- Carries four motor speed controllers under a drone's aluminium deck and leads their heat into it.
- Datum: body centre, x sideways, y aft.
- Controllers: 21 wide, 42 long, 7 high, 18 g each, centred on x = ±11.3 and y = -27 and 29. They hang from this part.
- Fixing points above the deck: M3 at (0, 1) and (0, 56).
- Spacers 6 mm across stand at x = ±25.5, y = -9 and 41.
- The deck has an opening from y = 66 aft.
- Rubber grommets for the battery leads sit in the deck at x = ±26, y = -38.6. Their flanges are 20 mm across and stand 2 mm below the deck.
- A circuit board lies 20 mm below the deck; its parts and leads need at least 10 mm.
- Each controller feeds its motor about 14 A in loaded hover and up to 25 A at peak.
- Air from a fan flows past, up to 50 °C.
- 200 a year.

The controllers need a flat metal path to the deck, and assembly is easier if all four go in as one unit. A plate does both: they are taped to it on the bench with thermal tape, then it is screwed up under the deck.

I use 6061-T6, 1.9 mm thick. With the 7 mm controllers that takes up 8.9 mm and leaves 11.1 mm above the board. It is cut by laser with two 3.4 mm holes, deburred and anodised.

The plate is 109 mm long, from the front controllers' ends at y = -48 to 5 mm behind the rear screw. One screw sits in the 14 mm gap between the controllers, the other behind them, so no head lies under a controller.

At 31 mm wide it covers the inner 14.7 mm of each controller, 70% of its width. That saves weight and clears the grommets' flanges by 0.5 mm on each side, but gives up some contact, so temperatures at peak current must be tested. The front controllers lie under the flanges, which are 0.1 mm deeper than the plate; the tape's thickness and the soft rubber take that up.

The model, in build123d:

```python
"""Heat spreader."""

from build123d import *

CLEAR = {2: 2.4, 2.5: 2.9, 3: 3.4}
DECK_T = 1.9
TRAY_SCREWS = [(0, 1), (0, 56), (36.5, -12), (-36.5, -12), (36.5, 62), (-36.5, 62)]
SPREADER_T, SPREADER_W, SPREADER_FRONT, SPREADER_BACK = DECK_T, 31, -48, 61

with BuildPart() as spreader:
    with BuildSketch():
        with Locations((0, (SPREADER_FRONT + SPREADER_BACK) / 2)):
            RectangleRounded(SPREADER_W, SPREADER_BACK - SPREADER_FRONT, 4)
        with Locations(*TRAY_SCREWS[:2]):
            Circle(CLEAR[3] / 2, mode=Mode.SUBTRACT)
    extrude(amount=SPREADER_T)

result = spreader.part
```
